A hand-sized plastic handle stands upright on a force-sensing aluminium beam, and this part joins the two without play, because any slip would read as force. From the beam's top face, the beam is 14 mm thick with a 10 mm bore. A 2.5 mm pin stands up from it, 7.6 mm behind the bore's axis, to set the handle's direction. The handle's lower edge is 6.5 mm up. Its socket, 11.1 mm wide and 36 mm deep, is split lengthwise, and two inner ribs close it to 9.2 mm from 20.1 to 21.8 mm above that edge. Four thin wires, a bundle of 2 mm, must pass from handle to beam. At worst someone shoves the handle with 100 N, 100 mm above the beam. The volume is 400 a year.

The shove makes 100 N x 100 mm = 10 N m at the beam, and the joint must not open under it. So a 20 mm flange seats on the beam, and an M10 x 1 thread below it takes a nut. At 12 N m the nut pulls with about 6 kN, and the flange lifts only at about 18 N m.

Stainless 303 is turned with thread, pilot and flange seat in one set-up. Thread relief and bore leave 43 mm² at the weakest place: 140 MPa from the nut.

The flange is 6.5 mm thick, which sets the handle's height, and a 2.6 mm hole in it takes the direction pin. Above it an 11 mm shank rises 35 mm. A groove, 9 mm across and 2 mm wide, receives the handle's ribs, so the handle can't be pulled off, and adhesive takes up the play. If the stem carried the whole shove there, it would see 7.4 N m and 108 MPa.

A 4.2 mm bore, drilled from both ends, takes the wires. Sharp edges at its mouths could cut the insulation where the wires bend, so both are rounded by 0.5 mm.

CAD program (CadQuery, mm):

```python
"""Stem. Its flange seats on the beam at z = 0."""

import cadquery as cq

STEM_D, STEM_FLANGE_D, STEM_SEAT_D, STEM_PILOT_D, STEM_BORE, STEM_UP = 11, 20, 18, 10, 4.2, 35
STEM_DOWEL_D, STEM_DOWEL_R, STEM_GROOVE_D, STEM_GROOVE_Z = 2.5, 7.6, 9, (20, 22)
STEM_FLANGE_T = 6.5
STEM_DOWN = 21
STEM_MOUTH_R = 0.5  # rounds both mouths of the bore, where the wires bend
STEM_RELIEF_Z = (-13, -10.5)
RELIEF_D = {4: 3, 6: 4.6, 10: 8.5}

pilot, relief, bore, r, root = STEM_PILOT_D / 2, RELIEF_D[STEM_PILOT_D] / 2, STEM_BORE / 2, STEM_D / 2, STEM_GROOVE_D / 2
(thread_end, seat), (low, high), top = STEM_RELIEF_Z, (STEM_FLANGE_T + z for z in STEM_GROOVE_Z), STEM_FLANGE_T + STEM_UP

stem = (
    cq.Workplane("XZ")
    .polyline([
        (bore, -STEM_DOWN), (relief, -STEM_DOWN), (pilot, pilot - relief - STEM_DOWN),
        (pilot, thread_end), (relief, thread_end), (relief, seat), (pilot - 0.02, seat),
        (pilot - 0.02, 0), (STEM_FLANGE_D / 2, 0), (STEM_FLANGE_D / 2, STEM_FLANGE_T - 1),
        (STEM_SEAT_D / 2, STEM_FLANGE_T), (r, STEM_FLANGE_T), (r, low),
        (root, low), (root, high), (r, high), (r, top - 0.6), (r - 0.6, top), (bore, top),
    ])
    .close()
    .revolve(360, (0, 0), (0, 1))
    .edges("%CIRCLE")
    .edges(cq.selectors.RadiusNthSelector(0))
    .fillet(STEM_MOUTH_R)
)
dowel_hole = (
    cq.Workplane("XY")
    .center(0, STEM_DOWEL_R)
    .circle((STEM_DOWEL_D + 0.1) / 2)
    .extrude(STEM_FLANGE_T)
)

result = stem.cut(dowel_hole)
```
